- Holds the bush of a coolant-lubricated shaft bearing. The bush must float 0.25 mm a side in an O-ring, but neither turn nor fall out.
- Heights are from the upper face of the 0.8 mm stainless plate that carries the part. The plate has a 26.1 mm hole.
- Bush: silicon carbide, 23 mm outside, 7 mm high. Its lowest 1.5 mm is a foot of 21.8 mm diameter with two flats 19.4 mm apart.
- O-ring: 23 x 1.5 mm, around the bush.
- The shaft's bearing sleeve reaches from -4.2 to +7.8 mm, and the bush must lie within that.
- An impeller turns at -4.2 mm. At +8 mm is a deck with a 33 mm hole, through which all the liquid leaves, with chips up to 3 mm.
- Side load about 25 N, estimated.
- Emulsion up to 60 °C; 6,000 a year, one a pump.

Carbide can't be bent or threaded, so the holder has to do the gripping. I turn it from stainless 304 tube, broach the flats in its floor and roll a thin lip over the bush at the end.

A 26 mm pilot centres it in the plate, and a 28 mm shoulder sets its height. A laser weld to the plate, made before the O-ring goes in, keeps the holder itself from turning or lifting. The pilot sinks the floor to -2.3 mm, still 1.9 mm above the impeller. This keeps the way to the deck's hole 4.8 mm wide. Standing wholly on the plate, the holder would narrow it to 3.1 mm, too close for 3 mm chips.

The bore is 23.5 mm, and the floor's opening is 0.5 mm larger than the foot, both for the float. The flats stop rotation, and the floor beside them carries the bush. A groove of 25.4 mm squeezes the O-ring by 20%.

The lip is 0.5 mm thick, so that it rolls easily. It closes to 20.7 mm and stays 0.2 mm above the bush, which therefore remains free.

CAD program (OpenSCAD, mm):

```openscad
// Bush holder. z = 0 is the underside of its pilot, 2.3 mm below the upper face of the plate.
// Its lip is rolled in over the bush, and stays clear of it; until then it is a straight collar.
// To draw that, set collar to its height above the 28 mm body; 0 draws the rolled lip.

$fn = 96;
eps = 0.01;

SHEET = 0.8;
BUSH_D = 23;
BUSH_H = 7;
BUSH_FOOT = [21.8, 19.4, 1.5];
BUSH_FLOAT = 0.25;
HOLDER_D = 28;
HOLDER_H = 6.2;
PILOT_D = 26;
HOLDER_LIP = 0.5;
HOLDER_GROOVE = [25.4, 3.2, 2];  // groove: across, from, wide
HOLDER_BORE = BUSH_D + 2 * BUSH_FLOAT;
PILOT_H = BUSH_FOOT[2] + SHEET;

collar = 0;

foot = BUSH_FOOT[0];
flats = BUSH_FOOT[1];
floor_z = BUSH_FOOT[2];
r = HOLDER_BORE / 2;
roof = BUSH_H + 0.2;

function arc(c, radius, from, to, steps = 24) =
    [for (i = [0 : steps])
        let (a = from + (to - from) * i / steps)
        c + radius * [cos(a), sin(a)]];

// Half section of a rod, to be revolved
module rod(d, z0, z1) {
    translate([0, z0]) square([d / 2, z1 - z0]);
}

// Half section of the rolled lip, rooted in the top of the holder
module lip() {
    bend = [r - HOLDER_LIP, roof - HOLDER_LIP];
    polygon(concat(
        [[r - 1.4, roof], [r - 1.4, roof + HOLDER_LIP]],
        arc(bend, 2 * HOLDER_LIP, 90, 0),
        [[r + HOLDER_LIP, HOLDER_H - eps], [r, HOLDER_H - eps]],
        arc(bend, HOLDER_LIP, 0, 90)
    ));
}

module flatted(d, flats, play = 0) {
    intersection() {
        circle(d = d + play);
        square([2 * d, flats + play], center = true);
    }
}

module holder() {
    difference() {
        rotate_extrude() {
            difference() {
                union() {
                    rod(PILOT_D, 0, PILOT_H);
                    rod(HOLDER_D, PILOT_H, HOLDER_H);
                    if (collar > 0)
                        rod(HOLDER_BORE + 2 * HOLDER_LIP, HOLDER_H - eps, HOLDER_H + collar);
                }
                rod(HOLDER_BORE, floor_z, HOLDER_H + collar + eps);
                rod(HOLDER_GROOVE[0], HOLDER_GROOVE[1], HOLDER_GROOVE[1] + HOLDER_GROOVE[2]);
            }
            if (collar == 0) lip();
        }
        translate([0, 0, -eps])
            linear_extrude(floor_z + 2 * eps)
                flatted(foot, flats, 2 * BUSH_FLOAT);
    }
}

holder();
```
